Design the upper moulding of a tailless drone's port outer wing, 1,000 a year. A separate cover closes it from below.

Datum is the front sleeve's axis at the root face, on the chord plane. The adjoining wing ends there with a 279 mm chord, leading edge 103 mm ahead; its section is reflexed and 10.5% thick. Add at least 0.11 m², elevon included, within 700 mm of span. The aircraft has no tail, so the plan must help it trim.

Sleeves of 13 and 7 mm, 70 mm apart, enter by 105 and 55 mm. A 6 mm carbon spar runs from 15 mm out and 48 mm aft to 485 mm out and 165 mm aft. The elevon needs an opening from 23 to 526 mm out, hinged at 77.5% chord. The servo, 30 x 13 x 30 mm, has its shaft 145 mm out, 40 mm aft and 6.5 mm up, parallel to the hinge; its arm works above the skin. The shaft is 6 mm from the case's aft end, the case starts 4 mm inboard of the arm's middle, and lugs 40 mm long and 2 mm thick sit 8 mm further in. Its lead needs a 12 x 7 mm way. At 6 g the spar takes 5.4 N m.

Outboard of the sleeves the spar takes the bending, and the moulding has to hold shape and stay light. But only foam joins the spar to the front sleeve, 48 to 70 mm away. Over their 90 mm overlap it has to pass on the 5.4 N m, as two opposed forces of some 90 N, 60 mm apart. I haven't shown that it can: a wing milled from the same foam, glued up with its tubes, must hold 6 g before the mould is cut. If it yields, plywood ribs, which the model still lacks, have to tie the spar to the sleeve. I use bead foam, cored from below.

The panel is 580 mm long, with a leading edge swept 21° and a trailing edge swept 9°. The chord falls to about 160 mm before the rounded tip, which gives 0.12 m². Sweep places the elevon well aft, and 2.5° of washout unloads the tip; together they trim an aircraft without a tail.

Eleven cells leave a 4 mm skin and 5 mm ribs. Solid webs follow the sleeves and the slanting spar, whose grooves allow 0.1 mm for glue. The cover's recess runs from 7 to 72% of the chord, so the nose and the hinge edge stay in one piece.

The servo's pocket opens downward, with a 22 x 6 mm slot through the top skin for its arm. The lead's channel runs straight from the root to that pocket. The trailing edge is 3.2 mm thick, the least that beads fill. So the cells' edges lie 3.5 mm from the spar and the front sleeve, measured fore and aft. Less the glue and the spar's slant, that leaves 3.2 mm of foam beside the spar's groove and 3.4 mm before the sleeve's; from 3 mm, only 2.7 and 2.9 mm would remain. The cell behind the arm's room begins 15.5 mm aft of the shaft, which leaves 3.4 mm at the room's corner, where 15 mm would leave 2.9 mm. The cover has the other half of both grooves, so I ask its designer to keep its cells the same 3.5 mm from the tubes.

The model, in FreeCAD:

```python
"""Port panel, in the aircraft's frame: x outward from its centreline, y aft, z up. The brief's datum lies at (395, 40, 65)."""

import math
import FreeCAD as App
import Part
from FreeCAD import Vector

Z0 = 65  # chord plane
DRAFT = 2
GLUE = 0.1  # bond line
SKIN, RIB = 4, 5
WEB = 3.5  # from a tube to the next cell, along y; less glue and slant, it leaves 3.2 beside the panel's spar
UPPER_FOIL, LOWER_FOIL = (0.175, 0.195, 0.075), (0.11, 0.088, 0.10)
TRAILING_EDGE = 3.2  # the thinnest wall that beads fill
PANEL_X, TIP_X, HALF_SPAN = 395, 925, 975
PANEL_LEAD, PANEL_TRAIL = -63, 216
LEAD_SWEEP, TRAIL_SWEEP = 21, 9
WASHOUT = 2.5
TIP_ROWS = [(943, 149, 303, 1), (958, 162, 304, 1), (969, 184, 303, 1), (HALF_SPAN, 216, 298, 1)]
HINGE_CHORD = 0.775
ELEVON_X = (418, 921)
HINGE_GAP = 0.6
MAIN_SPAR, REAR_SPAR = (40, 12, 10, 13, 500), (110, 6, 4, 7, 450)
PANEL_SPAR_D = 6
PANEL_SPAR = ((410, 88), (880, 205))
PANEL_COVER = (0.07, 0.72)
COVER_END = 890
PANEL_RIBS = (399, 456, 501, 559, 667, 775, 885)
LEAD_Y, LEAD_WAY = 56, (12, 7)  # section of the lead's channel, which passes its plug
SERVO_AT, SERVO, SERVO_END, SERVO_GAP, SERVO_LUG = Vector(540, 80, Z0 + 6.5), (30, 13, 30), 6, 4, (40, 2, 8)
ARM_SLOT = (22, 6)


def steps(start, end, count):
    return [start + (end - start) * k / count for k in range(count + 1)]


def foil(p, side):
    """Height of the upper (1) or lower (-1) skin at the share p of the chord, in chords."""
    a, b, c = UPPER_FOIL if side > 0 else LOWER_FOIL
    return side * math.sqrt(p) * (1 - p) * (a * (1 - p) ** 2 + 2 * b * p * (1 - p) + c * p * p)


def panel_row(x):
    lead = PANEL_LEAD + (x - PANEL_X) * math.tan(math.radians(LEAD_SWEEP))
    trail = PANEL_TRAIL + (x - PANEL_X) * math.tan(math.radians(TRAIL_SWEEP))
    return x, lead, trail, 1


def chord(x):
    return panel_row(x)[2] - panel_row(x)[1]


def hinge_y(x):
    return panel_row(x)[1] + HINGE_CHORD * chord(x)


def chord_z(x, y):
    """Height of the chord surface: the panel is washed out about its hinge line, which stays level."""
    x = min(max(x, PANEL_X), TIP_X)
    twist = (x - PANEL_X) / (TIP_X - PANEL_X) * chord(TIP_X) / chord(x) * math.tan(math.radians(WASHOUT))
    return Z0 + (chord(PANEL_X) - chord(x)) * foil(HINGE_CHORD, 1) + (y - hinge_y(x)) * twist


def skin_point(row, p, side):
    x, lead, trail, thick = row
    y = lead + p * (trail - lead)
    return Vector(x, y, chord_z(x, y) + (trail - lead) * thick * foil(p, side) + side * p * TRAILING_EDGE / 2)


def at_chord(x, p):
    return panel_row(x)[1] + p * chord(x)


def wing_z(x, y):
    row = panel_row(x)
    return skin_point(row, (y - row[1]) / (row[2] - row[1]), 1).z


def line(a, b):
    return Part.LineSegment(a, b).toShape()


def spline(points, parameters):
    curve = Part.BSplineCurve()
    curve.interpolate(Points=points, Parameters=parameters)
    return curve.toShape()


def wing_section(row):
    spots = steps(0.0, 1.0, 12)
    upper, lower = ([skin_point(row, t * t, side) for t in spots] for side in (1, -1))
    return Part.Wire([spline(upper, spots), spline(lower, spots), line(lower[-1], upper[-1])])


def panel_skin():
    return Part.makeLoft([wing_section(panel_row(x)) for x in (PANEL_X, TIP_X)], True, True)


def tip_skin():
    return Part.makeLoft([wing_section(row) for row in (panel_row(TIP_X), *TIP_ROWS)], True, False, False, 8)


HINGE_SWEEP = math.atan(hinge_y(PANEL_X + 1) - hinge_y(PANEL_X))
HINGE_WAY = Vector(math.cos(HINGE_SWEEP), math.sin(HINGE_SWEEP), 0)
HINGE_AFT = Vector(-math.sin(HINGE_SWEEP), math.cos(HINGE_SWEEP), 0)
SERVO_PLACE = App.Placement(SERVO_AT, App.Rotation(HINGE_AFT, Vector(0, 0, 1), HINGE_WAY))  # x aft, y up, z along the hinge


def outline(points, z, corner, grow=0):
    """A convex outline with rounded corners, grown outward. The points run counterclockwise."""
    points = [Vector(x, y, z) for x, y in points]
    ways = [(b - a).normalize() for a, b in zip(points, points[1:] + points[:1])]
    normals = [Vector(way.y, -way.x, 0) for way in ways]
    radius = corner + grow
    arcs = []
    for k, point in enumerate(points):
        m, n = normals[k - 1], normals[k]
        centre = point - (m + n) * (corner / (1 + m.dot(n)))
        arcs.append((centre + m * radius, centre + (m + n).normalize() * radius, centre + n * radius))
    edges = []
    for arc, following in zip(arcs, arcs[1:] + arcs[:1]):
        edges += [Part.Arc(*arc).toShape(), line(arc[2], following[0])]
    return Part.Wire(edges)


def pocket(points, corner, floor, mouth, draft=DRAFT):
    """A prism of that outline at the floor, which widens toward the mouth."""
    grow = abs(mouth - floor) * math.tan(math.radians(draft))
    return Part.makeLoft([outline(points, floor, corner), outline(points, mouth, corner, grow)], True, True)


def rod(a, b, diameter):
    way = b - a
    return Part.makeCylinder(diameter / 2, way.Length, a, way)


def sleeve_grooves(start):
    return [rod(Vector(start, y, Z0), Vector(end + GLUE, y, Z0), d + 2 * GLUE) for y, _, _, d, end in (MAIN_SPAR, REAR_SPAR)]


def panel_spar_groove():
    a, b = (Vector(*p, Z0) for p in PANEL_SPAR)
    way = (b - a).normalize()
    return rod(a - way, b + way, PANEL_SPAR_D + 2 * GLUE)


def channel(x0, x1):
    """A groove for leads, above the chord plane; the cover is its floor."""
    y0, y1 = LEAD_Y - LEAD_WAY[0] / 2, LEAD_Y + LEAD_WAY[0] / 2
    return pocket([(x0, y0), (x1, y0), (x1, y1), (x0, y1)], 1, Z0 + LEAD_WAY[1], Z0 - 1)


def cell(x0, x1, front, back):
    """A cored cell between two ribs, from the chord plane to the skin. front and back are a y, or give one for each x."""
    lean, sections = math.tan(math.radians(DRAFT)), []
    for x, inward in ((x0, 1), (x1, -1)):
        y0, y1 = (edge(x) if callable(edge) else edge for edge in (front, back))
        depths = [(y, wing_z(x, y) - Z0 - SKIN) for y in steps(y0 + 0.5, y1 - 0.5, 5)]
        roof = [Vector(x + inward * lean * (deep + 1), y, Z0 + deep) for y, deep in depths]
        corners = [roof[-1], Vector(x, y1, Z0 - 1), Vector(x, y0, Z0 - 1), roof[0]]
        sections.append(Part.Wire([spline(roof, steps(0.0, 1.0, 5)), *(line(a, b) for a, b in zip(corners, corners[1:]))]))
    return Part.makeLoft(sections, True, True)


def bays(ribs):
    return [(a + RIB / 2, b - RIB / 2) for a, b in zip(ribs, ribs[1:])]


MAIN_WEB = (MAIN_SPAR[0] - MAIN_SPAR[3] / 2 - WEB, LEAD_Y + LEAD_WAY[0] / 2 + SKIN)  # it takes in the lead's channel


def panel_cells():
    (x0, y0), (x1, y1) = PANEL_SPAR
    front, back = (lambda x: at_chord(x, PANEL_COVER[0]) + RIB), (lambda x: at_chord(x, PANEL_COVER[1]) - RIB)
    before, behind = (lambda x, s=s: y0 + (x - x0) * (y1 - y0) / (x1 - x0) + s * (PANEL_SPAR_D / 2 + WEB) for s in (-1, 1))
    root, (servo, *outer) = bays((PANEL_RIBS[0], PANEL_RIBS[2]))[0], bays(PANEL_RIBS[2:])
    cells = [cell(*root, front, MAIN_WEB[0]), cell(*root, MAIN_WEB[1], before), cell(*servo, front, MAIN_SPAR[0] + 3),
             cell(*servo, SERVO_AT.y + 15.5, before), cell(PANEL_RIBS[1], servo[1], behind, back)]  # the first leaves 3.4 behind the arm's room
    return cells + [cell(*bay, *span) for bay in outer for span in ((front, before), (behind, back))]


def elevon_block(x0, x1, gap):
    """All that lies aft of the hinge between two stations."""
    corners = [(x0, hinge_y(x0) + gap), (x1, hinge_y(x1) + gap), (x1, 400), (x0, 400)]
    points = [Vector(x, y, Z0 - 30) for x, y in corners]
    return Part.Face(Part.makePolygon(points + points[:1])).extrude(Vector(0, 0, 60))


def panel_cover_outline():
    corners = [(PANEL_X - 5, PANEL_COVER[0]), (COVER_END, PANEL_COVER[0]), (COVER_END, PANEL_COVER[1]), (PANEL_X - 5, PANEL_COVER[1])]
    return [(x, at_chord(x, p)) for x, p in corners]


def servo_box(centre, length, width, height):
    """A box about that centre, in the servo's frame."""
    box = Part.makeBox(length, width, height, Vector(*centre) - Vector(length / 2, width / 2, height / 2))
    return box.transformed(SERVO_PLACE.toMatrix())


def panel_outer():
    part = panel_skin().fuse(tip_skin())
    part = part.cut(elevon_block(*ELEVON_X, -HINGE_GAP))
    return part.cut(servo_box((0, 10, 0), ARM_SLOT[0], 20, ARM_SLOT[1]))


def panel_rooms():
    length, thick, high = SERVO
    middle = SERVO_END - length / 2
    body = servo_box((middle, -1, -SERVO_GAP - high / 2), length + 2 * GLUE, thick + 2, high + 2 * GLUE)
    lugs = servo_box((middle, -1, -SERVO_GAP - SERVO_LUG[2]), SERVO_LUG[0] + 1, thick + 2, SERVO_LUG[1] + 1)
    arm = servo_box((0, -1, -0.5), ARM_SLOT[0] + 1, thick + 2, 2 * SERVO_GAP + 1)
    servo_pocket = body.fuse([lugs, arm]).removeSplitter()
    return [pocket(panel_cover_outline(), 3, Z0, Z0 - 20, 1), *sleeve_grooves(PANEL_X - 2), panel_spar_groove(), *panel_cells(),
            channel(PANEL_X - 3, SERVO_AT.x - 22), servo_pocket]


def make_port_panel():
    return panel_outer().cut(panel_rooms()).removeSplitter()


result = make_port_panel()
Part.show(result)
```
